A box on a feeder's motor holds its 230 V switchgear, in sawdust: IP54, flame-retardant. 3,000 a year.

Datum: middle of four M4 threads, 54 x 49 mm, on the motor's flat pad; x across, z up, y out.

- Through the box's floor: a 42 x 26 mm terminal board centred at x = 5, and a 9 mm earth post at (-22, 5). A 2 mm foam frame seals round them.
- Top wall, y = 27.4: cam switch, 10 mm shaft hole, four M4 at +/-18 mm; body 43 mm square, 49 mm deep.
- Side wall toward -x, z = -78, y = 18.4: M16 gland.
- Bottom wall, x = 19, y = 29.4: capacitor, 40 x 70 mm, M8 stud.
- Terminal strip: two 2.2 mm screws, 8 mm apart, about (-19, -41).
- Lid at y = 53.4: 3.5 mm screws at (+/-39, 1), (+/-29, 60), (-7, -86). Its groove, 2.8 mm deep, holds a 2 mm sponge cord.

Bosses, seals and insulation in one piece call for a moulding, and mains parts inside call for a flame-retardant grade, so it is ABS V0. The box is 92 mm wide, 166 high and 52 deep, which takes the capacitor below the switch.

It opens toward the lid, with 2.5 mm walls and 1 degree of draft, so the mould pulls straight. The holes for switch, gland and capacitor lie across that pull. I drill them afterwards, which saves slides in the tool.

The floor's opening is 57 x 29 mm and clears both terminal board and earth post. Four feet, 1.4 mm high, stand on the motor's pad and stop the 2 mm foam at 30 % squeeze, however hard the screws are pulled.

Round the rim runs a tongue 1.5 mm high. In the lid's 2.8 mm groove it leaves 1.3 mm for the 2 mm cord, a squeeze of 35 %.

The lid's screw bosses are tied to the walls by thin webs and cored out from behind, against sink marks.

The part in build123d (millimetres):

```python
"""Switch box, in the motor's frame: the origin is on the motor's axis, in its flange's face, and the brief's datum lies at (0, 77.6, 99)."""

import functools
import math
from build123d import *

CUT = Mode.SUBTRACT
CLEAR = {4: 4.5, 5: 5.5, 6: 6.6, 8: 9, 10: 11, 12: 13}
DIE_IN = 1.2
BOX_W, BOX_Y, BOX_Z, BOX_WALL, BOX_DRAFT = 92, (79, 131, 159), (3, 27, 169), 2.5, 1
BOX_FILLET = BOX_WALL / 2
BOX_ROUND = 3.5
BOX_BOSS, LID_WELL, LID_FOOT_SCREW = (39, 100), (29, 159), (-7, 13)
LEAD_Z = 99
LEAD_HOLE = (57, 29)
LEAD_HOLE_R = 3
BOX_SCREW_PITCH, BOX_FOOT = (54, 49), (8, 1.4)  # the feet stop the gasket's squeeze at 30 %
BOX_TONGUE = (1.4, 1.5)
SWITCH_Y, GLAND_AT, CAPACITOR_AT, STRIP_AT = 105, (96, 21), (19, 107), (-19, 58)


def polar(r, angle, about=(0, 0)):
    return about[0] + r * math.cos(math.radians(angle)), about[1] + r * math.sin(math.radians(angle))


def tan(angle):
    return math.tan(math.radians(angle))


def rod(d, start, end):
    """A plain cylinder between two points: a hole, a pin or a core print."""
    way = Vector(end) - Vector(start)
    return Solid.make_cylinder(d / 2, way.length, Plane(start, z_dir=way))


def cone(d, start, end, draft):
    """A drafted boss or core, d across at its start; a positive draft narrows it."""
    way = Vector(end) - Vector(start)
    return Solid.make_cone(d / 2, d / 2 - way.length * tan(draft), way.length, Plane(start, z_dir=way))


def drafted(plan, way, draft):
    """A plan drawn out along way; a positive draft narrows it, a negative one widens it."""
    rim, way = plan.faces()[0].outer_wire(), Vector(way)
    if draft < 0:
        rim, way = rim.offset_2d(-way.length * tan(draft), Kind.INTERSECTION).moved(Location(way)), -way
    frame = Plane(rim.center(CenterOf.BOUNDING_BOX), z_dir=way)
    rim = frame.to_local_coords(rim)
    with BuildPart() as solid:
        turned = Face(rim).normal_at().Z < 0
        extrude(Face(rim.mirror(Plane.XZ) if turned else rim), amount=way.length, taper=abs(draft))
        if turned:
            mirror(about=Plane.XZ, mode=Mode.REPLACE)
    return frame.location * solid.part


def outline(points, radius=0, plane=Plane.XY):
    clockwise = sum(a[0] * b[1] - a[1] * b[0] for a, b in zip(points, [*points[1:], points[0]])) < 0
    with BuildSketch(plane) as shape:
        with BuildLine():
            Polyline(*(points[::-1] if clockwise else points), close=True)
        make_face()
        if radius:
            fillet(shape.vertices(), radius)
    return shape.sketch


def across(y):
    """A sketch plane across the box, seen from the motor: its x is x, its y is z."""
    return Plane.XZ.offset(-y)


def drawn(plan, y, draft):
    """A plan across the box, drawn along y as far as y; a positive draft narrows it."""
    return drafted(plan, (0, y - plan.faces()[0].center().Y, 0), draft)


def boss(d, at, y0, y1, draft=DIE_IN):
    return cone(d, (at[0], y0, at[1]), (at[0], y1, at[1]), draft)


def box_plan(y, inset, z0=BOX_Z[0]):
    with BuildSketch(across(y)) as plan:
        with Locations((0, (z0 + BOX_Z[2]) / 2)):
            RectangleRounded(BOX_W - 2 * inset, BOX_Z[2] - z0 - 2 * inset, 8 - inset)
    return plan.sketch


def rim_band(outer, inner, high):
    """A band that stands on the box's rim, between two insets from its outline."""
    return extrude(box_plan(BOX_Y[1], outer) - box_plan(BOX_Y[1], inner), amount=high, dir=(0, 1, 0), mode=Mode.PRIVATE)


def box_wall(at, y, normal):
    """A place on a drafted wall of the switch box, from where that wall meets the rim; z points out."""
    out = Vector(normal)
    point = Vector(at[0], y, at[1]) - out * (BOX_Y[1] - y) * tan(BOX_DRAFT)
    return Location(Plane(point, x_dir=out.cross(Vector(0, 1, 0)), z_dir=out - Vector(0, tan(BOX_DRAFT), 0)))


SWITCH_SEAT = box_wall((0, BOX_Z[2]), SWITCH_Y, (0, 0, 1))
GLAND_SEAT = box_wall((-BOX_W / 2, GLAND_AT[1]), GLAND_AT[0], (-1, 0, 0))
CAPACITOR_SEAT = box_wall((CAPACITOR_AT[0], BOX_Z[0]), CAPACITOR_AT[1], (0, 0, -1))
SWITCH_HOLES = [(x, y) for x in (-18, 18) for y in (-18, 18)]
BOX_WALL_HOLES = [(SWITCH_SEAT, (0, 0), 10), *[(SWITCH_SEAT, p, CLEAR[4]) for p in SWITCH_HOLES], (GLAND_SEAT, (0, 0), 16.5), (CAPACITOR_SEAT, (0, 0), 8.5)]
SIDE_SCREWS, WELL_SCREWS = ([(side * x, z) for side in (-1, 1)] for x, z in (BOX_BOSS, LID_WELL))
LID_SCREWS, LID_WEBS = [*SIDE_SCREWS, *WELL_SCREWS, LID_FOOT_SCREW], (180, 0, 90, 90, -90)
BOX_SCREWS = [(x * BOX_SCREW_PITCH[0] / 2, LEAD_Z + z * BOX_SCREW_PITCH[1] / 2) for z in (-1, 1) for x in (-1, 1)]
MOTOR_PAD = BOX_Y[0] - BOX_FOOT[1]
STRIP_SCREWS = [(STRIP_AT[0] + x, STRIP_AT[1]) for x in (-4, 4)]
STRIP_Y = BOX_Y[0] + 10


@functools.cache
def switch_box_inside():
    floor, rim, _ = BOX_Y
    with BuildPart() as room:
        add(drawn(box_plan(rim, BOX_WALL), floor + BOX_WALL, BOX_DRAFT))
        fillet(room.edges().group_by(Axis.Y)[0], BOX_FILLET)
        for p, toward in zip(LID_SCREWS, LID_WEBS):
            with BuildSketch(across(rim - 1), mode=Mode.PRIVATE) as tie:
                with Locations(polar(5, toward, p)):
                    Rectangle(10, 1.4, rotation=toward)
            add([boss(7.6, p, rim, floor, -BOX_DRAFT), drawn(tie.sketch, floor, -0.5)], mode=CUT)
            add(boss(2.8, p, rim, rim - 16, 0.5))
        for p in STRIP_SCREWS:
            add(boss(5.2, p, STRIP_Y, floor, -BOX_DRAFT), mode=CUT)
            add(boss(1.7, p, STRIP_Y, floor + BOX_WALL, 0.5))
        with BuildSketch(across(floor + BOX_WALL)) as holes:
            with Locations((0, LEAD_Z)):
                RectangleRounded(*LEAD_HOLE, LEAD_HOLE_R)
        add([drawn(holes.sketch, floor, 3), *[boss(CLEAR[4] + 0.2, p, floor + BOX_WALL, MOTOR_PAD, 2) for p in BOX_SCREWS]])
    return room.part


@functools.cache
def switch_box_moulding():
    """In the motor's frame, open toward +y."""
    floor, rim, _ = BOX_Y
    with BuildPart() as box:
        add(drawn(box_plan(rim, 0), floor, BOX_DRAFT))
        fillet(box.edges().group_by(Axis.Y)[0], BOX_ROUND)
        for x, z in SIDE_SCREWS:
            pad = [(x * k, z + h) for k, h in ((1.14, -12), (1.2, -12), (1.2, 12), (1.14, 12))]
            add(drawn(outline(pad, 0.5, across(rim)), rim - 26, 0.6))
        add([boss(5, p, floor, rim - 18, 1) for p in LID_SCREWS], mode=CUT)
        add([boss(BOX_FOOT[0], p, floor, MOTOR_PAD, 3) for p in BOX_SCREWS])
        add(switch_box_inside(), mode=CUT)
        add(rim_band(BOX_TONGUE[0], BOX_WALL, BOX_TONGUE[1]))
    return box.part


with BuildPart() as box:
    add(switch_box_moulding())
    add([seat * rod(d, (*p, 1), (*p, -BOX_WALL - 0.5)) for seat, p, d in BOX_WALL_HOLES], mode=CUT)

result = box.part
```
